- Turns the straight travel of a gripper's drive nut into the swing of one finger. 1,200 a year.
- Datum: the pivot axis. The pivot shaft is 6.97 mm in diameter with two flats 5 mm apart, which face the nut when the lever stands square to its travel. The lever must sit on it without play.
- The nut carries a hardened steel pin, 3.02 mm in diameter, that moves along a straight line 15.5 mm from the datum, 9.9 mm to each side of square. The lever swings ±32.5°.
- Between the nut's face and the pin's head there is 4.25 mm.
- Room: a rib on the nut 22 mm from the datum; a fixed block 14.5 mm to one side, along the nut's travel; a wall behind, 9 mm from the datum at the nut's face and rounding in to 6.7 mm at the level of the pin's head.
- Force at the pin: 140 N in normal gripping, 290 N when the motor stalls at full swing.
- Greased, some coolant mist.

The pin's distance from the pivot changes from 15.5 to 18.4 mm, so the lever needs an open fork. Its slot is 3.05 mm wide, 0.03 mm over the pin. It starts 13.5 mm from the pivot and the tip ends at 20.2 mm, which covers the pin at both ends and clears the rib's face by at least 1.6 mm.

Contact decides the material. On a 4 mm thickness, 140 N presses the pin's line at about 920 MPa, which would dent mild steel. Heat-treated 42CrMo4 stands it, though a 290 N stall, at about 1,330 MPa, leaves almost no margin. One prong, 2.5 mm deep, then bends at about 240 MPa.

The outline is laser cut from treated plate. The fork is milled, since the pin slides on it, and the eye is drilled and broached 0.02 mm under the shaft's section for a press fit.

CAD program (build123d, mm):

```python
"""Lever."""

from build123d import *

PRESS = 0.01
INNER_PIVOT = (25, 125)
RUNNING = 0.03
DRIVE_D = 7
DRIVE_FLATS = 5
NUT_PIN_X = 9.5
NUT_PIN_D = 3
LEVER_T = 4
LEVER_REACH = 21
FORK = NUT_PIN_D + 2 * PRESS + RUNNING


def lever_outline():
    """About its pivot, with the fork toward -x."""
    with BuildSketch() as outline:
        SlotCenterPoint((-LEVER_REACH / 2 + 2, 0), (0, 0), 8)
        Circle(6)
        with Locations((-LEVER_REACH, 0)):
            SlotOverall(2 * (LEVER_REACH - INNER_PIVOT[0] + NUT_PIN_X + 2), FORK, mode=Mode.SUBTRACT)
        with Locations((-LEVER_REACH, 0)):
            Rectangle(1.6, 10, mode=Mode.SUBTRACT)
    return outline.sketch


def drive_section(inset=0):
    """The pivot shaft's section, with its flats toward +x and -x; inset, the eye that it is pressed into."""
    with BuildSketch() as section:
        Circle((DRIVE_D - RUNNING) / 2 - inset)
        Rectangle(DRIVE_FLATS - 2 * inset, DRIVE_D, mode=Mode.INTERSECT)
    return section.sketch


with BuildPart() as lever:
    extrude(lever_outline(), LEVER_T)
    extrude(drive_section(PRESS), LEVER_T, mode=Mode.SUBTRACT)

result = lever.part
```
